Inside a pump unit, one part has to join the glove's hose to five air devices; yearly need 20,000. All distances run inward from the case's widest point along the hose's axis, which lies 7.9 mm above the floor. The hose plug is a 6.2 mm spigot whose tip reaches 13 mm in. Its two lugs, 9.2 across, turn behind the case's wall, up to 4.6 in. Its O-ring sits at 9 and needs a 6.4 bore. Two valves connect sideways at 22 and 42.5. A relief valve sits on top at 22 and a pressure sensor at 30.5. A vent valve lies on the axis, with its nipple's tip at 54. The sensor's tube has a 2.5 mm bore, the others 3. A screw boss stands at 26.5, 7.5 to the side away from the valves, its top 1 mm below the axis. Two floor ribs leave a 2.4 mm slot at 8.5, up to 4.7 below the axis. Two more, at 17.7 and 36.5, have half-round seats on the axis, 6.3 across. Pressure reaches 120 kPa, and users push and pull the plug.

Separate tees would mean many more tube joints that can leak. One ABS moulding replaces them with a 6 mm pipe that has a socket at one end and five barbs.

The socket is 6.4 mm with a lead-in, so the O-ring isn't cut, and its outside is 9.2. Behind it the gallery tapers from 3.4 to 2.8 mm, wider than any branch. The barbs have 3.5 mm stems for the 3 mm tubes and a 3 mm stem for the sensor's.

A flange 12 across and 2 thick drops into the floor's slot with 0.2 mm of play on each side, so the push and pull of the plug can't shift the block further. A single screw through a 2 mm ear keeps the block down. The mould parts along the gallery. The two upright barbs stand on 5 mm collars, wider than their beads. Each bead still overhangs its stem by up to 0.2 mm all round, so it can't be pulled straight out: the mould needs a pair of slides that close round both stems and part sideways before the block is pushed out.

The part in build123d (millimetres):

```python
"""Air block. X runs inward along the hose's axis, with the case's widest point at x = -57.5; Z is up, and the two valves lie toward -Y."""

import math
from build123d import *

DRAFT, SLIM_DRAFT = 1, 0.6
SUBTRACT = Mode.SUBTRACT
BARB, SMALL_BARB, SENSOR_BARB = (4.6, 5, 8, 2.4), (3.5, 3.9, 6.5, 1.6), (3, 3.3, 6.5, 1.2)
CASE = 115
SIDE_WALL = 2
SMALL_CLEAR = 2.4
SOLENOID_X = -15
AIR_D = 6
SOCKET_D = 6.4
SOCKET_L = 9
DRAW_X = -35.5
SENSE_X = -27
FLANGE_X = -49
COLLAR_BARB_D = 5
AIR_EAR = (-31, 7.5)
AIR_EAR_T = 2
INNER = CASE / 2 - SIDE_WALL - 0.5
MOUTH_X, SOCKET_OUT, FLANGE_D, FLANGE_T = 2.4 - INNER, SOCKET_D + 2.8, 12, 2  # the air socket


def tan(angle):
    return math.tan(math.radians(angle))


def post(x, y, root, tip, d, draft=SLIM_DRAFT):
    """A round boss or core pin along Z, d across at its tip and wider toward its root."""
    plane = Plane((x, y, root), z_dir=(0, 0, tip - root))
    return Solid.make_cone(d / 2 + abs(tip - root) * tan(draft), d / 2, abs(tip - root), plane)


def rod(start, along, d, length):
    return Solid.make_cylinder(d / 2, length, Plane(start, z_dir=along))


def pin(mouth, along, d, length, draft=SLIM_DRAFT):
    """A cored hole or a drafted round, d across at its mouth and narrower further on."""
    return Solid.make_cone(d / 2, d / 2 - length * tan(draft), length, Plane(mouth, z_dir=along))


def barb(start, along, size=BARB, root=1):
    """A hose barb that begins at start; its stem reaches back by root."""
    stem, bead, length, bore = size
    with BuildPart() as nipple:
        with BuildSketch(Plane.XZ):
            Polygon((0, -root), (stem / 2, -root), (stem / 2, 0), (stem / 2 - 0.05, length - 3.4), (bead / 2 - 0.05, length - 3), (bore / 2 + 0.8, length), (0, length), align=None)
        revolve(axis=Axis.Z)
    return Plane(start, z_dir=along) * nipple.part


def barb_bore(start, along, deeper, size=BARB):
    """The bore of that barb, from its tip to so far behind its start."""
    return pin(Vector(start) + Vector(along) * size[2], -Vector(along), size[3], size[2] + deeper)


AIR_END, AIR_STEM = SOLENOID_X + 4, AIR_D / 2 + 0.5


def air_ports():
    """The air block's beaded barbs: to the drawing and the filling solenoid, the sensor, the relief valve and the vent valve."""
    return [((DRAW_X, -AIR_STEM, 0), (0, -1, 0), SMALL_BARB), ((SOLENOID_X, -AIR_STEM, 0), (0, -1, 0), SMALL_BARB),
            ((SENSE_X, 0, AIR_STEM), (0, 0, 1), SENSOR_BARB), ((DRAW_X, 0, AIR_STEM), (0, 0, 1), SMALL_BARB), ((AIR_END, 0, 0), (1, 0, 0), SMALL_BARB)]


def air_bores():
    """The socket for the hose plug with the gallery behind it, and the barbs' bores."""
    with BuildPart() as socket:
        with BuildSketch():
            Polygon((MOUTH_X - 20, 0), (MOUTH_X - 20, SOCKET_D / 2 + 0.5), (MOUTH_X, SOCKET_D / 2 + 0.5), (MOUTH_X + 0.8, SOCKET_D / 2), (MOUTH_X + SOCKET_L, SOCKET_D / 2),
                    (MOUTH_X + SOCKET_L + 1, 1.7), (SOLENOID_X + 2, 1.4), (SOLENOID_X + 2, 0), align=None)
        revolve(axis=Axis.X)
    return [socket.part] + [barb_bore(start, along, AIR_STEM - 0.7, size) for start, along, size in air_ports()]


with BuildPart() as block:
    add([rod((MOUTH_X, 0, 0), (1, 0, 0), SOCKET_OUT, SOCKET_L + 1.5), rod((MOUTH_X, 0, 0), (1, 0, 0), AIR_D, AIR_END - MOUTH_X), rod((FLANGE_X - FLANGE_T / 2, 0, 0), (1, 0, 0), FLANGE_D, FLANGE_T)])
    add([barb(start, along, size, root=2) for start, along, size in air_ports()])
    add([post(x, 0, 0, AIR_STEM, COLLAR_BARB_D, DRAFT) for x in (SENSE_X, DRAW_X)])  # collars wider than the beads; slides in the mould form the stems above them
    with BuildSketch():  # the ear by which it is screwed down
        SlotCenterPoint((AIR_EAR[0], AIR_EAR[1] - 2.5), AIR_EAR, SMALL_CLEAR + 3)
        with Locations(AIR_EAR):
            Circle(SMALL_CLEAR / 2, mode=SUBTRACT)
    extrude(amount=AIR_EAR_T / 2, both=True)
    add(air_bores(), mode=SUBTRACT)

result = block.part
```
